A spraying drone's moulded nylon body has six arm sockets that are open from below. This part closes one socket and forms the lower half of the arm's seat. Heights are from the arm's axis, and x runs outward from the machine's centre.

- Arm: an octagonal tube, 35 mm across flats, its corners cut back 6.5 mm, from x = 95 outward. Extrusion tolerance must not leave it loose.
- Opening in the body: 38 mm wide at the underside, sides leaning in 1° upward, top at −12; inner end near x = 100, leaning 3°; outer face at x = 169.
- Body's outside, to be continued flush: underside at −40, with a bevel 42° from vertical that starts at −26 on the outer face.
- Two vertical M4 bolts at x = 108 and 142, with nuts reached from below.
- Load: 98 N m from the arm, about 2 kN on the seat.
- Washed with a hose; the joint to the body must be tight.
- 18,000 a year.

The shell has to become part of the body, so I mould it in the same kind of nylon, PA6 with 30% glass, and bond it in along both sides and the inner end with a two-part structural adhesive for nylon; the outer end stands free. The sides follow the opening's 1° taper, but they and the inner end stand 0.15 mm clear of it, which the adhesive fills. With no play, a shell 0.05 mm too wide a side would stick 2.9 mm below its seat, and a narrower one would leave a weld nothing to melt. A jig centres the shell and holds it up against the opening's top while the adhesive sets. The two sides bond over about 3,700 mm², so 2 kN on the seat shears them by 0.5 MPa on average; such adhesives hold several on nylon.

The tube's bed has 0.2 mm of room a side. On each lower bevel a crush rib of 1.5 mm radius reaches 0.2 mm into the nominal tube's place, and the tube shaves it on its way in. A rib that only touched the nominal tube would stand 0.15 mm clear of an extrusion 0.3 mm under size; this one still bites by 0.05 mm. With a radius of 1 mm, a rib so high would be slightly undercut in the mould. I ask the body's designer to give the two ribs above the same radius and the same reach of 0.2 mm, and this must be done before the tools are cut. As long as those two only touch the nominal tube, the smallest one is still loose, by 0.15 − 0.05 = 0.1 mm between upper and lower ribs. The ribs have a lead-in at the mouth, where they rise out of the bed over 2.1 mm.

Under the bed a wall of 2.8 mm carries the load, stiffened by 1.5 mm ribs, one along and two across. Round wells, 11.5 mm wide, let a socket reach the nuts, and the bolt holes are 4.2 mm. Near the outer face the space between bed and bevel would be solid, 8 to 22 mm thick, and would sink. Six 4 mm slots core it out. Everything below the bed opens downward, so the tool needs no slides.

The part in FreeCAD (millimetres):

```python
"""Socket shell."""

import math
import FreeCAD as App
import Part
from FreeCAD import Vector

DRAFT = 0.6
SHUT_OFF = 3  # the lean of faces on which a mould's halves shut on each other
CORNER_R = 1
FACE_R = 169  # centre to the face that an arm enters
KNEE_Z = -26
KEEL_Z = -40
KEEL_SLOPE = 42
RIB = 1.5
WELL_R = 72
CORRIDOR = 21  # half the width of the walls that flank an arm socket
SOCKET_FROM, SHELL_FROM, SHELL_TOP, SOCKET_WALL, SHELL_RIBS = 94.7, 100.5, -12, 3, (125, 142)
SOCKET_RIBS = (FACE_R - 1, SHELL_FROM + 2)  # where the socket's crush ribs start and end
GRILLE_X, GRILLE_Y, GRILLE_W = (155.5, 166), (-15, -9, -3, 3, 9, 15), 4
ROOT_BOLTS = (108, 142)
TUBE_D = 35
TUBE_CORNER = 6.5
PROFILE_SLIP, CRUSH_R = 0.2, 1.5  # room a side round the arm's tube, and the radius of the crush ribs that centre it: two here, two in the body
CRUSH_BITE = 0.2  # how far the ribs reach into a nominal tube's place, so that the smallest is held too
BOND_LINE = 0.15  # room for the adhesive at the shell's sides and inner end
ALONG_X = Vector(1, 0, 0)


def slope(angle):
    return math.tan(math.radians(angle))


def octagon(grow=0):
    """The inner arm's section, grown all round, as a bar along x."""
    a, b = TUBE_D / 2 + grow, TUBE_D / 2 - TUBE_CORNER + grow * slope(22.5)
    corners = [(a, -b), (a, b), (b, a), (-b, a), (-a, b), (-a, -b), (-b, -a), (b, -a)]
    points = [Vector(0, y, z) for y, z in corners]
    return Part.Face(Part.makePolygon(points + points[:1])).extrude(ALONG_X * FACE_R)


def prism(x0, x1, y0, y1, start, end, taper=0):
    """The rectangle extruded from start up to end, narrowing by the draft angle."""
    by = (end - start) * slope(taper)
    # a wedge narrows along its y, which is turned up to z
    block = Part.makeWedge(x0, start, -y1, -y1 + by, x0 + by, x1, end, -y0, -y0 - by, x1 - by)
    return block.rotated(Vector(0, 0, 0), ALONG_X, 90)


def peg(x, d, start, end, taper=0):
    """A round boss of diameter d at start, narrowing toward end."""
    height = end - start
    return Part.makeCone(d / 2, d / 2 - height * slope(taper), height, Vector(x, 0, start))


def rounded(cell):
    """The pocket's room with round corners and floor; it opens at the keel."""
    crease_y, crease_z = TUBE_D / 2 - TUBE_CORNER + SOCKET_WALL * slope(22.5), -TUBE_D / 2 - SOCKET_WALL
    edges = []
    for edge in cell.Edges:
        centre = edge.CenterOfMass
        at_mouth = all(abs(v.Z - KEEL_Z) < 0.01 for v in edge.Vertexes)
        # the inside edge where the floor turns up along the tube's bevel stays sharp
        at_crease = abs(abs(centre.y) - crease_y) < 0.01 and abs(centre.z - crease_z) < 0.01
        if not at_mouth and not at_crease:
            edges.append(edge)
    return cell.makeFillet(CORNER_R, edges)


def crush_ribs(mouth, end, turns):
    """Beads along x that bite on the inner tube's bevels, each with a lead-in; the tube shaves them."""
    y = (TUBE_D - TUBE_CORNER) / math.sqrt(2) - CRUSH_BITE + CRUSH_R
    bead = Part.makeCylinder(CRUSH_R, mouth - 4 - end, Vector(end, y, 0), ALONG_X)
    lead_in = Part.makeCone(CRUSH_R, CRUSH_R / 2, 4, Vector(mouth - 4, y, 0), ALONG_X)
    rib = bead.fuse(lead_in)
    return [rib.rotated(Vector(0, 0, 0), ALONG_X, turn) for turn in turns]


def shell_room():
    """The seat of a socket's shell, which tapers upward all round, less the bond line, within the body's outside."""
    low, half = KEEL_Z - 1, CORRIDOR - 2 - BOND_LINE
    room = prism(SOCKET_FROM, FACE_R + 3, -half, half, low, SHELL_TOP, 1)
    inner = SHELL_FROM + BOND_LINE
    knee = FACE_R + KNEE_Z * slope(DRAFT)
    side = [
        (inner + KEEL_Z * slope(SHUT_OFF), KEEL_Z),
        (knee - (KNEE_Z - KEEL_Z) * slope(KEEL_SLOPE), KEEL_Z),
        (knee, KNEE_Z),
        (knee - (SHELL_TOP - KNEE_Z) * slope(DRAFT), SHELL_TOP),  # its outer end draws upward from the knee, as its sides do
        (inner + SHELL_TOP * slope(SHUT_OFF), SHELL_TOP),
    ]
    points = [Vector(x, -CORRIDOR, z) for x, z in side]
    profile = Part.Face(Part.makePolygon(points + points[:1]))
    return room.common(profile.extrude(Vector(0, 2 * CORRIDOR, 0)))


def shell_pockets():
    """What the core forms under a socket's shell: pockets between the ribs, a well for each nut, and the grille."""
    tube = octagon(SOCKET_WALL)
    room = prism(ROOT_BOLTS[0] - 6.5, GRILLE_X[0] - 2, 4 - CORRIDOR, CORRIDOR - 4, KEEL_Z, SHELL_TOP, DRAFT)
    ribs = [prism(WELL_R, FACE_R, -RIB / 2, RIB / 2, KEEL_Z, 0, -DRAFT)]
    ribs += [prism(x - RIB / 2, x + RIB / 2, -CORRIDOR, CORRIDOR, KEEL_Z, 0, -DRAFT) for x in SHELL_RIBS]
    bosses = [peg(x, 14.5, KEEL_Z, 0, -DRAFT) for x in ROOT_BOLTS]
    for solid in ribs + bosses + [tube]:
        room = room.cut(solid)
    cells = room.Solids
    for y in GRILLE_Y:
        slot = prism(*GRILLE_X, y - GRILLE_W / 2, y + GRILLE_W / 2, KEEL_Z, SHELL_TOP, DRAFT)
        cells += slot.cut(tube).Solids
    pockets = [rounded(cell) for cell in cells]
    for x in ROOT_BOLTS:
        well = peg(x, 11.5, KEEL_Z, -TUBE_D / 2 - SOCKET_WALL, DRAFT)
        rim = [e for e in well.Edges if all(v.Z > KEEL_Z + 1 for v in e.Vertexes)]
        pockets.append(well.makeFillet(CORNER_R, rim))
    return pockets


shell = shell_room().cut(octagon(PROFILE_SLIP))
for rib in crush_ribs(*SOCKET_RIBS, (225, 315)):
    shell = shell.fuse(rib)
shell = shell.removeSplitter()
for pocket in shell_pockets():
    shell = shell.cut(pocket)
for x in ROOT_BOLTS:
    shell = shell.cut(Part.makeCylinder(4.2 / 2, -KEEL_Z, Vector(x, 0, KEEL_Z)))

result = shell.removeSplitter()
Part.show(result)
```
